This slide carries a 140 kg grinding head 230 mm to and fro on a tool grinder, in abrasive dust, 200 a year; x is from its centreline, y from its front end, z from the base's way tops. It rides on two 50 mm ways at x ±205, the left with a 90° vee, 40 wide and 17 high, and its first 445 mm enter a tunnel 500 wide and 135 high, while a fixed nut post, 60 across and 92 high, sweeps y 135 to 425 at x −125. It takes a column sleeve (156 diameter, y 625) and a lift housing (70, x 130, y 700), both seated at z 151, bearing housings of 60 in both sides (y 750, z 95) and in front (x −125, z 65), and an 18 mm brake-pin head that pulls the right way down between y 717 and 947.

Stiffness over a long span, many bores and sliding faces call for grey iron, sand-cast over a core and stress-relieved before machining; the ways are then scraped.

The slide is 1,015 mm long and 480 wide, which leaves 10 mm each side in the tunnel. Its front part is 130 mm high, 5 below the tunnel's roof. Only behind y 475, which never enters, does the top rise for the column.

It is hollow from below, with 13 mm ribs and an upright web over each way, so the head's weight goes straight down. The open front bay lets the nut post pass. The column's boss is 200 mm across and holds the sleeve over 86 mm.

A T-slot in the right way takes the brake pin's head. Its 20 mm entry lies at y 685, outside the working stroke, so the pin can't drop out in use.

Windows in the sides take a sling, and an M12 thread behind the column an eye bolt.

CAD program (build123d, mm):

```python
"""Cross slide. Here its front end lies at y = -35 and the base's way tops at z = 705: the brief's y is 35 more, and its z 705 less."""

import math
from build123d import *

DRAFT = 0.02
BAY_R = 10
FILLET = 6
COVE = 3
RIB = 13
DECK_Z = 695
WAY_X, WAY_W, WAY_Z, VEE_H = 205, 50, 705, 20  # flat way on the right
BRAKE_X = WAY_X
BRAKE_ENTRY = (650, 20)  # y and diameter of the way into the slide's T-slot, beyond the stroke
OIL_SEAT_D = 18
OIL_GROOVE_W = 4
LIFT_OIL = (44, 300)
WIPER_HOLES = [(-17, 21), (17, 21)]
TEE_W = 11
TEE_HEAD_W = 19
TEE_LIP = 7
TEE_DEPTH = 15
SLIDE_W, SLIDE_Y, SLIDE_Z = 480, (-35, 980), (735, 835)
SLIDE_STEP_Y, SLIDE_TAIL_Y, SLIDE_TOP, SLIDE_PAD = 440, 830, 852, 856
SLIDE_BEVELS, SLIDE_WINDOW = (22, 18, 3), ((250, 470), (749, 772))
SLIDE_WAY_Y, GALLERY_Z = (20, 930), (745, 812)
SLIDE_VEE = [(VEE_H + 1, WAY_Z - 1), (2, WAY_Z + VEE_H - 2), (2, WAY_Z + VEE_H + 1)]  # half of the groove, with its relief
CROSS_AT = (-125, 770)
SKIRT_HOLES = [(y, 741) for y in (423, 611, 777, 943)]
COLUMN_Y = 590
COLUMN_BOSS_D = 200
COLUMN_BOSS_Z = 770
SLEEVE_D = 156
SLEEVE_BOLTS_R = 89
COLUMN_OIL = (SLEEVE_BOLTS_R, 330)
COLUMN_OIL_Z = -4
COLUMN_RISER_D, COLUMN_RISER_Z = 7, 800  # the oil hole is drilled from both sides
WORM_AT = (715, 800)  # y, z
WORM_CENTRES = 50
LIFT_AT = (130, WORM_AT[0] - WORM_CENTRES)
LIFT_BOSS_D = 110
LIFT_BOSS_Z = 824
LIFT_SPIGOT_D = 70
LIFT_BOLTS_R = 42
SLIDE_GLANDS = [(-12, 780), (18, 796)]
FEED_BOSS_D = 100
FEED_SPIGOT_D = 60
FEED_SPIGOT_L = 25
FEED_BOLTS_R = 40
ADD, CUT, KEEP = Mode.ADD, Mode.SUBTRACT, Mode.INTERSECT
WAYS = {"+x": (1, 0, 0), "-x": (-1, 0, 0), "+y": (0, 1, 0), "-y": (0, -1, 0), "+z": (0, 0, 1), "-z": (0, 0, -1)}
SIDES = (-1, 1)


def span(size):
    """From and to: given as a pair, or as one length about zero."""
    return tuple(sorted(size)) if isinstance(size, tuple) else (-size / 2, size / 2)


def about(middle, size):
    return middle - size / 2, middle + size / 2


def polar(radius, angle, centre=(0, 0)):
    return centre[0] + radius * math.cos(math.radians(angle)), centre[1] + radius * math.sin(math.radians(angle))


def ring(radius, count, start=0, centre=(0, 0)):
    return [polar(radius, start + 360 * k / count, centre) for k in range(count)]


def outline(points):
    """A polygon; a third number rounds that corner, or chamfers it if it is negative."""
    with BuildSketch(mode=Mode.PRIVATE) as sketch:
        Polygon(*[p[:2] for p in points], align=None)
        for u, v, size in (p for p in points if any(p[2:])):
            (fillet if size > 0 else chamfer)(sketch.vertices().sort_by_distance((u, v, 0))[0], abs(size))
    return sketch.sketch


def mirrored(half, middle=0):
    """The corners of a symmetric outline, from those of one half."""
    return [(middle + s * u, *rest) for s in (1, -1) for u, *rest in half[::s]]


def disc(d, at=(0, 0)):
    """A circle, or one at each of a list of places."""
    with BuildSketch(mode=Mode.PRIVATE) as sketch:
        with Locations(*(at if isinstance(at, list) else [at])):
            Circle(d / 2)
    return sketch.sketch


def oblong(u, v, radius=0):
    (u0, u1), (v0, v1) = span(u), span(v)
    return outline([(*p, radius) for p in ((u0, v0), (u1, v0), (u1, v1), (u0, v1))])


def hull(a, ra, b, rb):
    """Two circles and what lies between their common tangents."""
    heading = math.degrees(math.atan2(b[1] - a[1], b[0] - a[0]))
    flank = math.degrees(math.acos((ra - rb) / math.dist(a, b)))
    a1, a2, b1, b2 = (polar(r, heading + s * flank, c) for c, r in ((a, ra), (b, rb)) for s in SIDES)
    with BuildSketch(mode=Mode.PRIVATE) as sketch:
        with BuildLine():
            Line(a1, b1)
            ThreePointArc(b1, polar(rb, heading, b), b2)
            Line(b2, a2)
            ThreePointArc(a2, polar(ra, heading + 180, a), a1)
        make_face()
    return sketch.sketch


def across(axis, level):
    """Where a sketch lies: it is drawn in (y, z) for x, (x, z) for y and (x, y) for z."""
    return {"x": Plane.YZ.offset(level), "y": Plane.XZ.offset(-level), "z": Plane.XY.offset(level)}[axis].location


def prism(axis, sketch, along, mode=ADD):
    """Extrudes a sketch or polygon along an axis."""
    start, end = span(along)
    extrude(across(axis, start) * (outline(sketch) if isinstance(sketch, list) else sketch), amount=end - start, dir=WAYS["+" + axis], mode=mode)


def drafted(axis, sketch, start, end, draft=DRAFT, mode=ADD):
    """Extrudes a sketch from start to end, narrowing by the draft."""
    face, way = (across(axis, start) * sketch).face(), Vector(WAYS["+" + axis]) * math.copysign(1, end - start)
    extrude(face if face.normal_at().dot(way) > 0 else -face, amount=abs(end - start), taper=math.degrees(math.atan(draft)), mode=mode)


def cove(radius=COVE, x=9999, y=9999, z=9999):
    """Fillets the sharp inside corners of a casting, or those whose middles lie in a box."""
    sides, corners = {}, []
    for face in faces():
        for edge in face.edges():
            sides.setdefault(edge, []).append(face)
    for edge, pair in sides.items():
        if len(pair) == 2 and all(span(size)[0] <= at <= span(size)[1] for at, size in zip(edge @ 0.5, (x, y, z))):
            first, second = (face.normal_at(edge @ 0.5) for face in pair)
            if first.cross(second).dot(edge % 0.5) < -0.3:
                corners.append(edge)
    fillet(corners, radius)


def room(plan, along, axis="z"):
    """A cored room, rounded at both of its ends."""
    with BuildPart(mode=Mode.PRIVATE) as core:
        prism(axis, plan, along)
        fillet([edge for face in core.faces().filter_by(Plane(across(axis, 0))) for edge in face.edges()], FILLET)
    add(core.part, mode=CUT)


def rod(axis, d, along, at=(0, 0), mode=ADD):
    prism(axis, disc(d, at), along, mode)


def bore(axis, d, along, at=(0, 0)):
    rod(axis, d, along, at, CUT)


def turned(profile, mode=ADD, place=Location(), arc=360):
    """Revolves a profile of (radius, z) about the z of a place."""
    section = Plane.XZ.location * (outline(profile) if isinstance(profile, list) else profile)
    revolve(place * section, Axis.Z.located(place), arc, mode=mode)


COARSE = {4: 0.7, 5: 0.8, 6: 1, 8: 1.25, 10: 1.5, 12: 1.75, 16: 2}
CORE = {4: 3.3, 5: 4.2, 6: 5, 8: 6.8, 10: 8.5, 12: 10.2, 16: 14}


def tapped(axis, d, mouth, depth, at=(0, 0)):
    """A blind thread, with its core hole three pitches deeper; against the axis the depth is negative."""
    bore(axis, d, (mouth, mouth + depth), at)
    bore(axis, CORE[d], (mouth, mouth + depth + math.copysign(3 * COARSE[d], depth)), at)


def oil_port(seat, end, at=(0, 0)):
    """M6 for a fitting, and its core hole on upward."""
    bore("z", 6, (seat, seat + 8), at)
    bore("z", CORE[6], (seat, end), at)


def tee(middle, face, way=-1, throat=TEE_W, head=TEE_HEAD_W, lip=TEE_LIP, depth=TEE_DEPTH):
    """A T-slot's section as (across, depth)."""
    half = [(throat / 2, -1), (throat / 2, lip), (head / 2, lip), (head / 2, depth)]
    return [(middle + u, face + way * v) for u, v in half + [(-u, v) for u, v in reversed(half)]]


def slide_section(height, bevel, inset=0):
    w, h = SLIDE_W / 2 - inset, height - inset
    return mirrored([(w, SLIDE_Z[0]), (w, h - bevel), (w - bevel, h)])


def slide_bosses():
    """The plan of the bosses of column and lift, run together."""
    with BuildSketch(mode=Mode.PRIVATE) as plan:
        add([disc(COLUMN_BOSS_D, (0, COLUMN_Y)), disc(LIFT_BOSS_D, LIFT_AT)])
        fillet(plan.vertices().filter_by_position(Axis.X, 0, COLUMN_BOSS_D / 2 - 0.1), BAY_R)
    return plan.sketch


def cross_slide_casting():
    """Hollow from below, with webs over the ways and two cross ribs."""
    half, (front, back), (bottom, top), (web, flank) = SLIDE_W / 2, SLIDE_Y, SLIDE_Z, about(WAY_X, WAY_W)
    lean, nose, tail, (before, behind) = DRAFT * (SLIDE_TOP - top), front + FEED_SPIGOT_L, back - RIB, about(WORM_AT[0], FEED_BOSS_D - 4)
    middle, raised = (SLIDE_STEP_Y + RIB, SLIDE_WAY_Y[1] - RIB), (SLIDE_STEP_Y + RIB, SLIDE_TAIL_Y - RIB)
    with BuildSketch(mode=Mode.PRIVATE) as attic:
        add(oblong(2 * web, raised, BAY_R))
        add(slide_bosses(), mode=CUT)
        fillet(attic.vertices().sort_by_distance((web, LIFT_AT[1], 0))[:2], BAY_R)
    with BuildPart() as slide:
        prism("y", slide_section(SLIDE_TOP, SLIDE_BEVELS[1]), SLIDE_Y)
        prism("x", [(front, bottom), (back, bottom), (back, top), (SLIDE_TAIL_Y + lean, top, COVE), (SLIDE_TAIL_Y, SLIDE_TOP), (SLIDE_STEP_Y, SLIDE_TOP), (SLIDE_STEP_Y - lean, top, COVE), (front, top)], SLIDE_W, KEEP)
        drafted("z", slide_bosses(), SLIDE_PAD, SLIDE_TOP - 1, -5 * DRAFT)
        cove(z=about(SLIDE_TOP, 1))
        for s in SIDES:
            for bevel, y in ((SLIDE_BEVELS[0], (front, SLIDE_STEP_Y - lean)), (SLIDE_BEVELS[2], (SLIDE_TAIL_Y + lean, back))):
                prism("y", [(s * half, top - bevel), (s * half, top + COVE), (s * (half - bevel - COVE), top + COVE)], y, CUT)
            prism("y", [(s * web, WAY_Z), (s * flank, WAY_Z), (s * flank, bottom, COVE), (s * (half - 5), bottom), (s * web, bottom + 5)], SLIDE_WAY_Y)
            rod("x", FEED_BOSS_D, (s * (half - SLIDE_BEVELS[1]), s * half), WORM_AT)

        # cored: bays between the ribs, and a gallery over each way
        for x, y, roof in ((web, (nose, tail), bottom + 15), (web, (nose, SLIDE_STEP_Y), top - RIB), (web, middle, COLUMN_BOSS_Z),
                           (half - RIB, (nose, SLIDE_WAY_Y[0]), GALLERY_Z[1]), (half - RIB, (SLIDE_WAY_Y[1], tail), top - RIB)):
            room(oblong(2 * x, y, BAY_R), (DECK_Z, roof))
        room(oblong(2 * web, middle, BAY_R) - disc(COLUMN_BOSS_D - 4, (0, COLUMN_Y)), (DECK_Z, top - RIB))
        room(attic.sketch, (DECK_Z, SLIDE_TOP - RIB))
        for s in SIDES:
            for wall, y, roof in ((RIB, (nose, before), GALLERY_Z[1]), (FEED_SPIGOT_L, raised, SLIDE_TOP - RIB), (RIB, (behind, tail), top - RIB)):
                room(oblong((s * (web + RIB), s * (half - wall)), y, BAY_R), (GALLERY_Z[0], roof))
            for y in (130, 330, 550, 860):  # core openings
                prism("x", oblong(about(y, 70), (762, 802), 15), (s * web, s * (web + RIB)), CUT)
            bore("x", FEED_SPIGOT_D + 4, (s * (web - FILLET), s * (web + RIB)), WORM_AT)
    return slide.part


def column_oil_way():
    """From the port to the sleeve's bore, shut by the sleeve's flange."""
    port, outlet = (polar(radius, COLUMN_OIL[1], (0, COLUMN_Y)) for radius in (COLUMN_OIL[0], SLEEVE_D / 2 - 3))
    return hull(port, OIL_GROOVE_W / 2, outlet, OIL_GROOVE_W / 2)


half, front = SLIDE_W / 2, SLIDE_Y[0]
casting = cross_slide_casting()
with BuildPart() as slide:
    add(casting)
    prism("y", mirrored(SLIDE_VEE, -WAY_X), SLIDE_WAY_Y, CUT)
    prism("y", tee(BRAKE_X, WAY_Z, 1), (BRAKE_ENTRY[0], SLIDE_WAY_Y[1]), CUT)  # for the brake pin's head
    bore("z", BRAKE_ENTRY[1], (WAY_Z, WAY_Z + TEE_DEPTH), (BRAKE_X, BRAKE_ENTRY[0]))
    bore("x", FEED_SPIGOT_D, SLIDE_W, WORM_AT)
    for s, end in zip(SIDES, SLIDE_WAY_Y):
        tapped("x", 6, s * half, -s * 13, ring(FEED_BOLTS_R, 3, 90, WORM_AT))
        tapped("x", 5, s * half, -s * 10, SKIRT_HOLES)
        prism("x", oblong(*SLIDE_WINDOW, 3), (s * (half - RIB - 2), s * half), CUT)
        tapped("y", 4, end, -s * 8, [(way * WAY_X + x, WAY_Z + z) for way in SIDES for x, z in WIPER_HOLES])
    bore("y", FEED_SPIGOT_D, (front, front + FEED_SPIGOT_L), CROSS_AT)
    tapped("y", 6, front, 13, ring(FEED_BOLTS_R, 3, 90, CROSS_AT))
    bore("z", SLEEVE_D, (COLUMN_BOSS_Z, SLIDE_PAD), (0, COLUMN_Y))
    tapped("z", 8, SLIDE_PAD, -20, ring(SLEEVE_BOLTS_R, 6, 0, (0, COLUMN_Y)))
    bore("z", LIFT_SPIGOT_D, (LIFT_BOSS_Z - 2, SLIDE_PAD), LIFT_AT)
    tapped("z", 5, SLIDE_PAD, -13, ring(LIFT_BOLTS_R, 3, 30, LIFT_AT))
    bore("z", 16, (SLIDE_TOP - RIB, SLIDE_TOP), SLIDE_GLANDS)
    bore("z", OIL_SEAT_D - 4, (LIFT_BOSS_Z - 2, LIFT_BOSS_Z), polar(*LIFT_OIL, LIFT_AT))
    oil_port(LIFT_BOSS_Z, SLIDE_PAD, polar(*LIFT_OIL, LIFT_AT))
    port = polar(*COLUMN_OIL, (0, COLUMN_Y))  # oil to the column
    bore("z", OIL_SEAT_D - 4, (COLUMN_BOSS_Z, COLUMN_BOSS_Z + 2), port)
    oil_port(COLUMN_BOSS_Z + 2, SLIDE_PAD, port)
    turned([(0, COLUMN_RISER_Z - 0.3 * COLUMN_RISER_D), (COLUMN_RISER_D / 2, COLUMN_RISER_Z), (COLUMN_RISER_D / 2, SLIDE_PAD), (0, SLIDE_PAD)], CUT, Pos(*port))
    prism("z", column_oil_way(), (SLIDE_PAD + COLUMN_OIL_Z - OIL_GROOVE_W / 2, SLIDE_PAD), CUT)
    tapped("z", 12, SLIDE_PAD, -22, (0, COLUMN_Y + SLEEVE_BOLTS_R))  # for an eye bolt; a sling through the side windows takes the front

result = slide.part
```
